On the outer cheek of a robot's wrist, two meshing gears run in a shared grease bath that opens on a flat milled face, and this part must close it against dust and splashes and let a fitter fill and vent the bath without removing it. With the first gear's axis as origin and the second 105 mm away along x, the two chambers are 114 mm across and the aluminium cheek ends 68 mm from either axis; the gears lie 8 mm below the face and the screw heads on their shafts 1.5 mm below it. It carries no load beyond the splash of grease, and 400 a year are needed.

A flat plate does this, as nothing inside rises above the milled face. I cut it by laser from 4 mm S235 and powder coat it. Its outline is the cheek's own, two 68 mm radii joined by straight sides, so no edge stands out to be knocked.

The land round the chambers is only 11 mm wide. Eight M5 screws sit on its middle, 62.5 mm from the two axes and no more than about 83 mm apart, which keeps liquid gasket pressed all round.

Two M8 threads, at x = −36 and x = 141 mm, take filler screws. One fills while the other vents. Screws 8 mm long reach 4 mm into the bath and stay 4 mm clear of the gears.

The model, in build123d:

```python
"""Gear cover."""

import math
from typing import NamedTuple
from build123d import *

class Bolts(NamedTuple):
    """Cap screws M d x length. The heads bear on seat, sunk so deep; the thread begins grip below it."""
    d: float
    length: float
    seat: Plane
    spots: list
    grip: float
    sunk: float = 0


class Holes(NamedTuple):
    """Plain holes from face down; blind ones end in the drill's point."""
    d: float
    depth: float
    face: Plane
    spots: list
    reamed: bool = False
    blind: bool = False


class Seat(NamedTuple):
    """A machined round, from its floor up. A fit is finished to H7 and has a lead-in at its mouth; an island stays standing; a back seat is cut from behind."""
    floor: Plane
    d: float
    height: float
    fit: bool = False
    island: float = 0
    back: bool = False


class Flat(NamedTuple):
    """A milled rectangle, from its floor up."""
    floor: Plane
    length: float
    width: float
    height: float


def on_y(y, x=0, z=0, way=1):
    return Plane((x, y, z), x_dir=(1, 0, 0), z_dir=(0, way, 0))


def polar(r, angle, about=(0, 0)):
    return about[0] + r * math.cos(math.radians(angle)), about[1] + r * math.sin(math.radians(angle))


PITCH = {3: 0.5, 4: 0.7, 5: 0.8, 6: 1, 8: 1.25, 10: 1.5, 12: 1.75, 16: 2}
TAP_DRILL = {3: 2.5, 4: 3.3, 5: 4.2, 6: 5, 8: 6.8, 10: 8.5, 12: 10.2, 16: 14}
CLEARANCE = {3: 3.4, 4: 4.5, 5: 5.5, 6: 6.6, 8: 9, 10: 11, 12: 13.5, 16: 17.5}  # ISO 273 medium
COUNTERBORE = {4: 8, 5: 10, 6: 11, 8: 15, 10: 20, 12: 20, 16: 26}
LEAD = 0.8
CUTTER_R = 10.5
CENTRE = [(0, 0)]
CROSS_X = 105
FORK_FAR = 113
FAR_CHEEK_R = 68
GEAR_COVER_T = 4
GEAR_COVER_PLUGS = Bolts(8, 8, on_y(FORK_FAR + GEAR_COVER_T), [(-36, 0), (CROSS_X + 36, 0)], 0)  # fill and vent the cross gears' grease bath
GEAR_COVER_BOLTS = Bolts(5, 12, on_y(FORK_FAR + GEAR_COVER_T), [polar(62.5, angle + turn, (x, 0)) for x, turn in ((0, 180), (CROSS_X, 0)) for angle in (-100, -35, 35, 100)], GEAR_COVER_T)


def outline(corners, plane=Plane.XY):
    """A sketch through corners (u, v) or (u, v, radius)."""
    sense = sum(a[0] * b[1] - a[1] * b[0] for a, b in zip(corners, corners[1:] + corners[:1]))
    with BuildSketch(plane) as sketch:
        Polygon(*[corner[:2] for corner in corners[::1 if sense > 0 else -1]], align=None)
        for radius in sorted({corner[2] for corner in corners if corner[2:]}):
            fillet([v for v in sketch.vertices() if any(c[2:] == (radius,) and math.dist(c[:2], (v.X, v.Y)) < 1e-4 for c in corners)], radius)
    return sketch.sketch


def oblong(u0, u1, v0, v1, *radius):
    return [(u0, v0, *radius), (u1, v0, *radius), (u1, v1, *radius), (u0, v1, *radius)]


def turned(profile, plane=Plane.XY, mode=Mode.ADD):
    """Revolves (r, z) corners about the plane's normal."""
    revolve(outline(profile, Plane(plane.origin, plane.x_dir, -plane.y_dir)), Axis(plane.origin, plane.z_dir), mode=mode)


def prism(corners, plane, z0, z1, mode=Mode.ADD):
    extrude(outline(corners, plane.offset(z0)), z1 - z0, dir=plane.z_dir, mode=mode)


def point_of(d):
    """Length of a 140 degree drill point."""
    return d / 2 * math.tan(math.radians(20))


def thread_depth(bolts):
    return bolts.length + 2 * PITCH[bolts.d]


def drill_depth(bolts):
    return thread_depth(bolts) + 2 * PITCH[bolts.d]


def clearance_outline(bolts):
    """A clearance hole with its counterbore."""
    r, top = CLEARANCE[bolts.d] / 2, COUNTERBORE[bolts.d] / 2
    return [(0, -bolts.grip), (r, -bolts.grip), *([(r, 0), (top, 0), (top, bolts.sunk), (0, bolts.sunk)] if bolts.sunk else [(r, 0), (0, 0)])]


def thread_outline(bolts):
    """A tapped hole: the thread at its major diameter, then the tap drill and its point."""
    r, core, end, floor = bolts.d / 2, TAP_DRILL[bolts.d] / 2, -thread_depth(bolts), -drill_depth(bolts)
    return [(0, floor - point_of(2 * core)), (core, floor), (core, end), (r, end), (r, -bolts.grip), (0, -bolts.grip)]


def cut_outline(cut):
    r = cut.d / 2
    if isinstance(cut, Holes):
        return [(0, -cut.depth - cut.blind * point_of(cut.d)), (r, -cut.depth), (r, 0), (0, 0)]
    mouth = [(r, cut.height - LEAD), (r + LEAD, cut.height)] if cut.fit else [(r, cut.height)]
    return [(cut.island / 2, 0), (r, 0), *mouth, (cut.island / 2, cut.height)]


def cutters(profile, face, spots=CENTRE):
    with BuildPart() as tool:
        turned(profile)
    return [tool.solid().moved(face.location * Pos(u, v, 0)) for u, v in spots]


def machine(cuts=(), cleared=(), tapped=(), home=Plane.XY):
    """Takes flats, seats, plain holes, clearance holes and threads from the part in hand."""
    tools = []
    for cut in cuts:
        if isinstance(cut, Flat):
            with BuildPart(mode=Mode.PRIVATE) as flat:
                prism(oblong(-cut.length / 2, cut.length / 2, -cut.width / 2, cut.width / 2, CUTTER_R), cut.floor, 0, cut.height)
            tools.append(flat.solid())
        else:
            tools += cutters(cut_outline(cut), cut.floor) if isinstance(cut, Seat) else cutters(cut_outline(cut), cut.face, cut.spots)
    for patterns, hole in ((cleared, clearance_outline), (tapped, thread_outline)):
        tools += [tool for bolts in patterns for tool in cutters(hole(bolts), bolts.seat, bolts.spots)]
    with Locations(home.location.inverse()):
        add(tools, mode=Mode.SUBTRACT)


def cheek_outline(plane):
    with BuildSketch(plane) as sketch:
        with Locations((CROSS_X / 2, 0)):
            SlotCenterToCenter(CROSS_X, 2 * FAR_CHEEK_R)
    return sketch.sketch


with BuildPart() as cover:
    extrude(cheek_outline(Plane.XY), GEAR_COVER_T)
    machine(cleared=[GEAR_COVER_BOLTS], tapped=[GEAR_COVER_PLUGS], home=on_y(FORK_FAR))

result = cover.part
```
